The moving rod of a shock absorber runs through a 12 mm PTFE-lined bush and a rubber lip seal, for 60,000 km in dust. From the shoulder where its valve stack begins, that stack (6.1 mm bores, countersunk to 6.9 mm at the shoulder) reaches 27.8 mm down to an M6 nut with 14 mm of thread, tightened to 4 Nm; upward, a stop collar with a soft steel neck at 8.5 to 17.5 mm passes on 3 kN, a dust cap 3 mm thick with a 10.8 mm bore lies at 149 mm, welded to the rod by a 3 mm fillet underneath, and a 24 mm sleeve, a washer and an M10 x 1.5 nut follow, tightened to 30 Nm while the rod is kept from turning. The yearly number is 30,000.

The rod must be hard where it slides and soft where it is threaded and welded. 42CrMo4 allows both, though it must be preheated for the weld: the running length is induction hardened, ground to 11.93 mm and hard chromed to just under 12 mm, while the ends stay bare.

The spigot is 38 mm long, so 10.2 mm of M6 enters the nut. Its 4 Nm make 3.3 kN, or 166 MPa on 20 mm². A lead-in, 0.5 mm deep and 1.5 mm long, eases the seal over the shoulder at assembly. It does not shield the seal from the sharp edges of the collar's groove, so a thin cone must cover thread and groove while the seal is slid on.

A groove 3 mm wide and 10.8 mm in diameter, starting 10 mm above the shoulder, takes the collar's neck. Its flank has 20 mm², so 3 kN gives 149 MPa.

At 149 mm the rod steps down to a 10 mm stem, 45 mm long. The mounting nut's 30 Nm make 15 kN, which would put about 740 MPa on the shoulder's 20 mm² and crush the cap, so the weld under the cap must be there before the nut is tightened: its throat of 79 mm² bears the whole 15 kN at 190 MPa. That leaves 18 mm above cap and sleeve for washer and nut. Beyond it a 7.6 mm tip with flats 6 mm apart takes a spanner.

CAD program (FreeCAD, mm):

```python
"""Piston rod."""

import FreeCAD as App
import Part
from FreeCAD import Vector
from math import sqrt

STUD_D = 10
CUP_T = 2
CUP_FLAT_D = 20
STROKE = 80
ROD_D, ROD_L = 11.93, 149  # ground size; chromed and polished it is 12 f7, as the bush and the seal want
STEM_L = 45
TIP_D = 7.6
TIP_L = 6
TIP_CHAMFER = 0.5
TIP_AF = 6
SPIGOT_D = 6
SPIGOT_L = 38
SPIGOT_CHAMFER = 0.7
ROD_GROOVE_D, ROD_GROOVE_W = 10.8, 3  # the collar is swaged into it
ROD_LEAD, ROD_LEAD_L, ROD_ROOT_R = 0.5, 1.5, 0.4  # lead-in for the seal, and the roots of stem and spigot
BUMP_H = 17
BUFFER_H = 12
COLLAR_H = 9
COLLAR_GROOVE_Z = 1.5
CYLINDER_L = 210
GUIDE_H = 20
GUIDE_SPIGOT_H = 4
CAP_T = 2.5
BASE_D = 28.5
BASE_FLANGE_H = 3.5
FOOT_H = 5.5
FOOT_CHAMFER = 1.5
BASE_Z = (BASE_D - CUP_FLAT_D) / 2 - FOOT_CHAMFER + CUP_T * sqrt(2) + FOOT_H
CYLINDER_Z = BASE_Z + BASE_FLANGE_H
GUIDE_Z = CYLINDER_Z + CYLINDER_L - GUIDE_SPIGOT_H
CAP_Z = GUIDE_Z + GUIDE_H
DUST_CAP_Z = CAP_Z + CAP_T + BUMP_H
ROD_Z = DUST_CAP_Z - ROD_L
BUFFER_Z = GUIDE_Z - STROKE - BUFFER_H
ROD_GROOVE_Z = BUFFER_Z - COLLAR_H + COLLAR_GROOVE_Z - ROD_Z


rod, stem, tip, spigot, top = ROD_D / 2, STUD_D / 2, TIP_D / 2, SPIGOT_D / 2, ROD_L + STEM_L
groove = ROD_GROOVE_D / 2
root_mid = ROD_ROOT_R * (1 - sqrt(0.5))  # middle of a root arc, from its corner

spigot_line = Part.makePolygon([
    Vector(0, 0, -SPIGOT_L),
    Vector(spigot - SPIGOT_CHAMFER, 0, -SPIGOT_L),
    Vector(spigot, 0, SPIGOT_CHAMFER - SPIGOT_L),
    Vector(spigot, 0, -ROD_ROOT_R),
])
spigot_root = Part.Arc(
    Vector(spigot, 0, -ROD_ROOT_R),
    Vector(spigot + root_mid, 0, -root_mid),
    Vector(spigot + ROD_ROOT_R, 0, 0),
).toShape()
rod_line = Part.makePolygon([
    Vector(spigot + ROD_ROOT_R, 0, 0),
    Vector(rod - ROD_LEAD, 0, 0),
    Vector(rod, 0, ROD_LEAD_L),
    Vector(rod, 0, ROD_GROOVE_Z),
    Vector(groove, 0, ROD_GROOVE_Z),
    Vector(groove, 0, ROD_GROOVE_Z + ROD_GROOVE_W),
    Vector(rod, 0, ROD_GROOVE_Z + ROD_GROOVE_W),
    Vector(rod, 0, ROD_L),
    Vector(stem + ROD_ROOT_R, 0, ROD_L),
])
stem_root = Part.Arc(
    Vector(stem + ROD_ROOT_R, 0, ROD_L),
    Vector(stem + root_mid, 0, ROD_L + root_mid),
    Vector(stem, 0, ROD_L + ROD_ROOT_R),
).toShape()
stem_line = Part.makePolygon([
    Vector(stem, 0, ROD_L + ROD_ROOT_R),
    Vector(stem, 0, top - (stem - tip)),
    Vector(tip, 0, top),
    Vector(tip, 0, top + TIP_L - TIP_CHAMFER),
    Vector(tip - TIP_CHAMFER, 0, top + TIP_L),
    Vector(0, 0, top + TIP_L),
    Vector(0, 0, -SPIGOT_L),
])
profile = Part.Wire(
    spigot_line.Edges + [spigot_root] + rod_line.Edges + [stem_root] + stem_line.Edges
)
body = Part.Face(profile).revolve(Vector(0, 0, 0), Vector(0, 0, 1), 360)

# flats on the tip
flats = [
    Part.makeBox(STUD_D, STUD_D, TIP_L, Vector(x, -STUD_D / 2, top))
    for x in (-TIP_AF / 2 - STUD_D, TIP_AF / 2)
]

result = body.cut(flats)
Part.show(result)
```
